- A sprung pin that keeps a syringe plunger's button down on its seat, and trips a switch when the plunger is blocked.
- Datum: top of the steel button (8 mm across, 3 mm thick), z up.
- The button slides in from the side. Without it the pin rests 0.5 mm lower, so the button must lift the pin by itself.
- Guide: 4.3 mm bore in printed plastic, through a wall from z 2 to 5 and again above z 23.
- Between these is a pocket, open to one side, for a coil spring: 4.4 mm inside, 17 mm long when fitted, 6.6 N. It must push the pin down, and the pin may drop no further than the wall.
- The switch's pin waits at z 29.2.
- Stroke 2 mm, force about 8 N.
- 20 a year.

The pin has to pass a 4.3 mm bore and a 4.4 mm spring, so it is 4 mm in diameter. Drawn brass rod comes in that size and slides on plastic as it is; only the ends and a groove are turned.

A fixed collar could not pass the guide bore. An E-clip can: the pin goes in from above, and the clip is pushed on through the pocket's open side. Its groove, 3.2 mm in diameter, starts at z 5.5. The spring pushes on the clip, and without a button the clip lands on the wall after 0.5 mm.

The tip has a 1 mm chamfer at 45°. That is more than the 0.5 mm of drop, so the button's edge meets the slope and lifts the pin.

The length is 29 mm, which leaves 0.2 mm to the switch. The switch stays untouched in normal work and moves soon after the plunger is blocked.

The part in build123d (millimetres):

```python
"""Presser. Stands on the plunger's button, which slides in under its chamfer. The spring bears on an E-clip in the groove."""

from build123d import *

PRESSER_D = 4
PRESSER_L = 29
PRESSER_TIP = 1
PRESSER_WALL = 3
PRESSER_DROP = 0.5
PRESSER_GIVE = 2
E_CLIP_GROOVE = 3.2
E_CLIP_T = 0.6
E_CLIP_PLAY = 0.05
PRESSER_CLIP_UP = PRESSER_GIVE + PRESSER_WALL + PRESSER_DROP
SLEEVE_EDGE = 0.3


def turned(points):
    """A solid of revolution about z, from its half section (radius, z)."""
    with BuildPart() as part:
        with BuildSketch(Plane.XZ):
            Polygon(*points, align=None)
        revolve(axis=Axis.Z)
    return part.part


r, g, c, low, high = PRESSER_D / 2, E_CLIP_GROOVE / 2, SLEEVE_EDGE, PRESSER_CLIP_UP, PRESSER_CLIP_UP + E_CLIP_T + E_CLIP_PLAY

result = turned([(0, 0), (r - PRESSER_TIP, 0), (r, PRESSER_TIP), (r, low), (g, low), (g, high), (r, high), (r, PRESSER_L - c), (r - c, PRESSER_L), (0, PRESSER_L)])
```
